- Carries a robot finger and lets it swivel 90° on the hand's deck; 800 a year.
- Datum: the deck's top, on the swivel axis.
- Bearing: a bush of 16 bore through the 8 thick deck, with a flange 24 across and 1 high on top.
- Below the deck: a gear 6 wide, bore 14, which turns the finger through a 2 mm round key on the bore's edge, 4.1° from the x axis. Its top runs 0.2 under the deck.
- Above: the finger's foot, 28 x 36, at 8 over the datum, with M3 screws at (±9.5, 0), which reach 5.5 into the turret, and 3 mm dowels at (9, -12) and (-9, 12).
- The finger's lead passes through the middle with its 8 x 5 plug.
- Loads: 3 N m about the axis; 5 N m bending at the deck.
- The next finger's axis is 66 away.
- The deck's nearest M3 screws stand 25.73 from the axis. Their heads, 5.5 across, go down past the turret once it is in.

A shaft that runs in a bush, holds threads and has a bore through its middle suits free-cutting steel, turned in line and blackened.

The bore comes first: the plug's diagonal is 9.4, so it is 10. The journal is 15.95 in the 16 bush. As a tube it sees 5000 / 337 = 15 MPa under the 5 N m, so the bore costs nothing that matters.

The stem then steps to 13.96 for the gear. Half of the key's 2 mm hole lies in its surface. A circlip groove 13.4 across, below the gear, holds the stack together and still leaves 1.7 of wall, or 1 beside the key's hole.

On top, the disc is 45 across and 7 thick. The deck's screws set that: their heads come within 25.73 - 2.75 = 22.98 of the axis, so a disc of 46, with its rim at 23, would be in their way. At 45 it leaves them 0.48. The foot's corners lie 22.8 from the axis and overhang by 0.3, which does no harm, and neighbouring discs stay 21 apart. The disc rests on the bush's flange, which takes the thrust. The screws' and dowels' holes go right through, which makes them easy to drill and clean. But a tap that went right through would come out 0.025 beside the journal (9.5 - 1.5 = 8, against 7.975) and score it. So the screws' holes are drilled 2.5 right through, and tapped only 6 deep from the top, which is enough for screws that reach 5.5 in.

The part in FreeCAD (millimetres):

```python
"""Finger turret."""

import math
import FreeCAD as App
import Part
from FreeCAD import Vector

LEAD = 0.5  # lead-in chamfer
PILOT_PLAY = 0.04
HAND_SCREW = 3
DECK_H = 8
DECK_DOWEL = 3
BUSH_BORE = 16
BUSH_LIP = 1
TURRET_D, TURRET_H, TURRET_SCREW_X = 45, 7, 9.5  # the deck's screw heads pass the rim
TURRET_CORE, TURRET_THREAD = 2.5, 6  # core holes go through; the threads' depth keeps the tap off the journal
TURRET_BORE = 10
TURRET_DOWELS = ((9, -12), (-9, 12))
CIRCLIP_GROOVE = 13.4
CIRCLIP_SLOT = 1.1
STEM_END = 2.3
GEAR_TEETH = 22
GEAR_W = 6
GEAR_BORE = 14
GEAR_GAP = 0.2
KEY_D = 2
KEY_ANGLE = 90 / GEAR_TEETH
RUN = 0.05


def polar(d, angles):
    """Places on a circle of that diameter."""
    return [(d / 2 * math.cos(math.radians(a)), d / 2 * math.sin(math.radians(a))) for a in angles]


def turned(profile):
    """Revolves corners (radius, place along the axis)."""
    corners = [Vector(r, 0, z) for r, z in profile]
    section = Part.Face(Part.makePolygon(corners + corners[:1]))
    return section.revolve(Vector(0, 0, 0), Vector(0, 0, 1), 360)


def ring(inner, outer, z0, z1):
    return turned([(inner / 2, z0), (outer / 2, z0), (outer / 2, z1), (inner / 2, z1)])


def drilled(shape, z, spots, d, deep, above=0):
    """Holes that go into a face; they also clear what stands above it."""
    return shape.cut([Part.makeCylinder(d / 2, deep + above, Vector(x, y, z - deep)) for x, y in spots])


TURRET_SPOTS = [(-TURRET_SCREW_X, 0), (TURRET_SCREW_X, 0)]


def turret_profile():
    """From the stem's end to the top of the disc; z = 0 is the deck's top."""
    r, high = TURRET_D / 2, BUSH_LIP + TURRET_H
    peg, journal, step = (GEAR_BORE - PILOT_PLAY) / 2, (BUSH_BORE - RUN) / 2, -DECK_H - GEAR_GAP
    end = step - GEAR_W - STEM_END
    return [(peg - LEAD, end), (peg, end + LEAD), (peg, step), (journal - LEAD, step), (journal, step + LEAD),
            (journal, BUSH_LIP), (r, BUSH_LIP), (r, high - 1), (r - 1, high)]


outside = turret_profile()
low, high, bore = outside[0][1], outside[-1][1], TURRET_BORE / 2
turret = turned([*outside, (bore + LEAD, high), (bore, high - LEAD), (bore, low + LEAD), (bore + LEAD, low)])
turret = drilled(turret, high, TURRET_SPOTS, TURRET_CORE, high)
turret = drilled(turret, high, TURRET_SPOTS, HAND_SCREW, TURRET_THREAD)
turret = drilled(turret, high, TURRET_DOWELS, DECK_DOWEL, high)
turret = turret.cut(ring(CIRCLIP_GROOVE, BUSH_BORE, low + STEM_END - CIRCLIP_SLOT, low + STEM_END))
turret = drilled(turret, low, polar(GEAR_BORE, [KEY_ANGLE]), KEY_D, 0, above=GEAR_W + STEM_END)

result = turret.removeSplitter()
Part.show(result)
```
